Two keys are sold attached to their padlock, and the buyer takes them off by hand. This part links them to the shackle.

- The shackle is a 6.5 mm round rod. The space inside it is 21.5 mm wide.
- Each key is 2 mm thick, with a 5.2 mm hole that lies 2.7 mm from the edge of its bow.
- Keys and shackle must thread on and off without tools, many times, and must not drop off when the lock is shaken.
- The load is a few grams of keys and the tug of a hand.
- It may hang in the rain and lie against polished brass and chrome.
- 200,000 a year.

A ring of almost two close turns opens when a key is pushed between them and closes again behind it, so it needs no clasp. That calls for spring wire. Stainless 301 keeps its spring and does not rust on the lock.

The wire is 1.2 mm thick. Two turns side by side measure 2.42 mm, which passes the 5.2 mm key hole with room to swing. The outside diameter is 19 mm, leaving 16.6 mm inside for the 6.5 mm rod and the bows of two keys.

The coil runs through 700° at a pitch of 1.22 mm, so the turns lie 0.02 mm apart and a key cannot slip out by itself. It is coiled in one operation and tumbled to take the burr off the cut ends, which would scratch the plating. The turns have no offset bend, so the first push with a key is a little stiffer.

The part in CadQuery (millimetres):

```python
"""Split ring."""

import math

import cadquery as cq

RING_D, RING_WIRE, RING_PITCH, RING_ANGLE = 19, 1.2, 1.22, 700
RING_R = (RING_D - RING_WIRE) / 2

coil = cq.Wire.makeHelix(RING_PITCH, RING_PITCH * RING_ANGLE / 360, RING_R)

result = (
    cq.Workplane(
        cq.Plane(
            origin=(RING_R, 0, 0),
            xDir=(1, 0, 0),
            normal=(0, 2 * math.pi * RING_R, RING_PITCH),
        )
    )
    .circle(RING_WIRE / 2)
    .sweep(coil, isFrenet=True)
)
```
